- We need 1,000 a year of the upper half of a small pneumatic gripper. It closes the cylinder, stops the piston and bolts to the robot.
- Datum: centre of its seat on the body, Z up, −Y front.
- Body below: 42 x 30 mm, with a step 28 mm wide and 5 mm deep along Y. A gasket in the step seals against a face at Z −4.9.
- Piston, closed: oval flange 22.8 x 18.8 mm, top at Z −4.9; on it a 19 mm magnet; a 16.9 mm cup rising to Z 13.5. It pushes up with 318 N.
- Air holes in the body, 2 mm: (−11.5, ±9) feed the room above the piston; (11.5, 9) feeds a second top port; (11.5, −9) carries closing air too, and the face at Z −4.9 must keep it shut.
- M3 x 12 screws at ±17.5/±4.5, 6 mm into the body; 4.95 mm sleeves at ±17.5/11, half in each piece.
- Robot plate: M4 at ±17.5/±11, with 6 H7 seats at (−17.5, −11) and (17.5, 11). M3 bolts from the jaw side must also pass through these four holes.
- Switches: 4 mm, X ±2.5, Y −13.7.
- Pressure: 6.5 bar. Stored spring energy must be marked.

One milled block of 7075-T6, hard anodised, does the sealing, stopping and mounting. Its tongue is 27.6 mm wide and 4.9 mm deep, so it presses the gasket and stays 0.1 mm off the step.

The pocket is round, 20 mm. It clears the magnet by 0.5 mm a side, yet the ends of the oval flange overlap its rim by about 37 mm2. That rim is the stop: 318 / 37 = 9 MPa. The pocket ends at Z 14, 0.5 mm above the cup. The roof is 2 mm thick, or 1.88 mm under the engraved warning, and 6.5 bar bends it with 0.75 x 0.65 x 10² / 1.88² = 14 MPa.

A 14 mm slot cutter, let in through the pocket, joins the left air holes to it, so this passage needs no drilling from outside. Screw heads sit in 6 mm counterbores, below the mounting face. The block is 16 mm high, which leaves 8 mm of M4 thread, also below the centring seats.

The part in FreeCAD (millimetres):

```python
"""Spring housing."""

import math
import FreeCAD as App
import Part
from FreeCAD import Vector


class Thread:
    def __init__(self, d, depth, drilled):  # size, length of thread, depth of the tap drill
        self.d, self.depth, self.drilled = d, depth, drilled


PITCH = {2: 0.4, 3: 0.5, 4: 0.7, 5: 0.8}
DRILL_POINT = 140
MOUTH = 0.15  # chamfer at a hole's mouth
LEAD_IN = 0.3  # chamfer where a piece is fed in
EDGE = 0.2  # break of an edge round a face
CORNER = 0.3  # break of an upright corner
M3_CLEAR = 3.4
COAT_ROOM = 0.03  # an H7 seat is reamed so much over, for the hard anodising
BODY_W = 30
NECK_L = 42
MOUNT_X, MOUNT_Y = 17.5, 11
MOUNT_THREAD = 4
MOUNT_THREAD_L = 8
CENTRING_D = 6 + COAT_ROOM
CENTRING_DEPTH = 3
CENTRED_MOUNTS = [(-MOUNT_X, -MOUNT_Y), (MOUNT_X, MOUNT_Y)]
PLAIN_MOUNTS = [(-MOUNT_X, MOUNT_Y), (MOUNT_X, -MOUNT_Y)]
TOP_PORT = Thread(3, 4, 5.5)
AIR_D = 2
RISER_X, RISER_Y = 11.5, 9
RISERS = [(sx * RISER_X, sy * RISER_Y) for sx in (-1, 1) for sy in (-1, 1)]
FEED_SLOT_D, FEED_SLOT_W, FEED_SLOT_Z = 14, 2, 2  # joins the left air holes to the pocket
FEED_SLOT_X, FEED_SLOT_Y = -6.4, 4.5
SLOT_D = 4.2
SLOT_X = 2.5
SLOT_Y = -13.7
SLOTS = [(-SLOT_X, SLOT_Y), (SLOT_X, SLOT_Y)]
HOUSING_H = 16
TONGUE_L, TONGUE_H = 27.6, 4.9
POCKET_D, POCKET_Z = 20, 14  # the ends of the oval piston stop on its rim
SCREW_Y, SCREW_BORE_D = 4.5, 6
SCREW_SEAT_Z = 6
SCREWS = [(sx * MOUNT_X, sy * SCREW_Y) for sx in (-1, 1) for sy in (-1, 1)]
SLEEVE_D = 5
SLEEVE_SEAT = 2.5
SLEEVES = [(-MOUNT_X, MOUNT_Y), (MOUNT_X, MOUNT_Y)]  # both at the back, so that the housing seats one way only
SIGN_SIDE, SIGN_R, SIGN_Y = 15, 0.7, -1
SIGN_LINE, SIGN_DEPTH = 0.3, 0.12
SIGN_STROKES = [
    [(0, 5.8), (0, 2.2)],
    [(-3.2, 1), (3.2, 1)],
    [(-3.2, -4.4), (3.2, -4.4)],
    [(1.8 * (-1) ** k, 0.4 - 0.6 * k) for k in range(8)],
    *[[(s * 3.4, -3.8), (s * 3.4, 0.3), (s * 2.8, -0.6)] for s in (-1, 1)],
]


def tap_drill(d):
    return d - PITCH[d]


def drill_tip(d):
    return d / 2 / math.tan(math.radians(DRILL_POINT / 2))


def tapped(thread):
    """The steps of a tapped blind hole."""
    return (thread.d, thread.depth), (tap_drill(thread.d), thread.drilled)


def drill(part, spots, toward, *steps, mouth=MOUTH, point=True):
    """Cuts a hole of (diameter, depth) steps at each spot of the face that looks `toward`."""
    r, depth = steps[0][0] / 2, 0
    outline = [(0, 0), (r + mouth, 0)] if mouth else [(0, 0)]
    for d, end in steps:
        outline += [(d / 2, -max(depth, mouth)), (d / 2, -end)]
        depth = end
    outline.append((0, -depth - point * drill_tip(steps[-1][0])))
    # The seam faces -y, where the sensor slots are open
    points = [Vector(0, -x, toward * z) for x, z in outline]
    profile = Part.Face(Part.makePolygon(points + points[:1]))
    cutter = profile.revolve(Vector(0, 0, 0), Vector(0, 0, 1), 360)
    return part.cut([cutter.translated(Vector(*spot)) for spot in spots])


def at_height(points, z):
    return [(x, y, z) for x, y in points]


def cut_corners(length, width, dx, dy):
    """A rectangle with bevelled corners, clockwise."""
    x, y = length / 2, width / 2
    return [(dx - x, y), (x - dx, y), (x, y - dy), (x, dy - y), (x - dx, -y), (dx - x, -y), (-x, dy - y), (-x, y - dy)]


def sign_triangle(grow):
    """The sign's rounded triangle, grown on all sides, as a solid."""
    radius = SIGN_SIDE / math.sqrt(3) + 2 * grow
    points = []
    for angle in (90, 210, 330):
        a = math.radians(angle)
        points.append(Vector(radius * math.cos(a), SIGN_Y + radius * math.sin(a), HOUSING_H - SIGN_DEPTH))
    prism = Part.Face(Part.makePolygon(points + points[:1])).extrude(Vector(0, 0, SIGN_DEPTH))
    uprights = [e for e in prism.Edges if e.BoundBox.ZLength > SIGN_DEPTH / 2]
    return prism.makeFillet(SIGN_R + grow, uprights)


def sign_stroke(stroke):
    """A line of the sign with round ends and corners, as a solid."""
    r = SIGN_LINE / 2
    z_axis = Vector(0, 0, 1)
    # Once along the stroke and back, always on its right side
    path = [Vector(x, y, HOUSING_H - SIGN_DEPTH) for x, y in stroke + stroke[-2:0:-1]]
    edges, joints = [], []
    for i, p in enumerate(path):
        before = (p - path[i - 1]).normalize()
        after = (path[(i + 1) % len(path)] - p).normalize()
        side_1, side_2 = before.cross(z_axis), after.cross(z_axis)
        if before.cross(after).z > -1e-9:  # outside of a corner, or an end
            start, end = p + side_1 * r, p + side_2 * r
            middle = p + (before - after).normalize() * r
            edges.append(Part.Arc(start, middle, end).toShape())
        else:
            start = end = p + (side_1 + side_2) * (r / (1 + side_1.dot(side_2)))
        joints.append((start, end))
    for i, joint in enumerate(joints):
        edges.append(Part.LineSegment(joints[i - 1][1], joint[0]).toShape())
    outline = Part.Wire(Part.sortEdges(edges)[0])
    return Part.Face(outline).extrude(Vector(0, 0, SIGN_DEPTH))


up, down = 1, -1

# Block and tongue
corners = [Vector(x, y, 0) for x, y in cut_corners(NECK_L, BODY_W, CORNER, CORNER)]
housing = Part.Face(Part.makePolygon(corners + corners[:1])).extrude(Vector(0, 0, HOUSING_H))
housing = housing.makeChamfer(EDGE, [e for e in housing.Edges if e.CenterOfMass.z > HOUSING_H - 0.001])
tongue = Part.makeBox(TONGUE_L, BODY_W, TONGUE_H, Vector(-TONGUE_L / 2, -BODY_W / 2, -TONGUE_H))
housing = housing.fuse(tongue).removeSplitter()
housing = housing.makeChamfer(EDGE, [e for e in housing.Edges if e.CenterOfMass.z < -TONGUE_H + 0.001])

# Room for the piston's cup and magnet
housing = drill(housing, [(0, 0, -TONGUE_H)], down, (POCKET_D, TONGUE_H + POCKET_Z), point=False)

# Direct ports, and the way from the left air holes into the room
top_ports = [(x, y) for x, y in RISERS if y > 0]
housing = drill(housing, at_height(top_ports, HOUSING_H), up, *tapped(TOP_PORT))
housing = drill(housing, at_height(top_ports, -TONGUE_H), down, (AIR_D, TONGUE_H + HOUSING_H - TOP_PORT.drilled), mouth=0)
housing = drill(housing, [(-RISER_X, -RISER_Y, -TONGUE_H)], down, (AIR_D, TONGUE_H + FEED_SLOT_Z + FEED_SLOT_W), mouth=0)
for s in (-1, 1):
    corner = Vector(FEED_SLOT_X, s * FEED_SLOT_Y, FEED_SLOT_Z - FEED_SLOT_W / 2)
    housing = housing.cut(Part.makeCylinder(FEED_SLOT_D / 2, FEED_SLOT_W, corner))

# Mounting threads, counterbores of the housing screws, sleeve seats
core = (tap_drill(MOUNT_THREAD), HOUSING_H)
housing = drill(housing, at_height(PLAIN_MOUNTS, HOUSING_H), up, (MOUNT_THREAD, MOUNT_THREAD_L), core, point=False)
housing = drill(housing, at_height(CENTRED_MOUNTS, HOUSING_H), up, (CENTRING_D, CENTRING_DEPTH), (MOUNT_THREAD, CENTRING_DEPTH + MOUNT_THREAD_L), core, point=False)
housing = drill(housing, at_height(SCREWS, HOUSING_H), up, (SCREW_BORE_D, HOUSING_H - SCREW_SEAT_Z), (M3_CLEAR, HOUSING_H), point=False)
housing = drill(housing, at_height(SLEEVES, 0), down, (SLEEVE_D, SLEEVE_SEAT), mouth=LEAD_IN, point=False)

# Sensor slots
housing = drill(housing, at_height(SLOTS, HOUSING_H), up, (SLOT_D, HOUSING_H + TONGUE_H), point=False)

# Warning sign
triangle = sign_triangle(SIGN_LINE / 2).cut(sign_triangle(-SIGN_LINE / 2))
housing = housing.cut(triangle)
housing = housing.cut([sign_stroke(stroke) for stroke in SIGN_STROKES])

result = housing.removeSplitter()
Part.show(result)
```
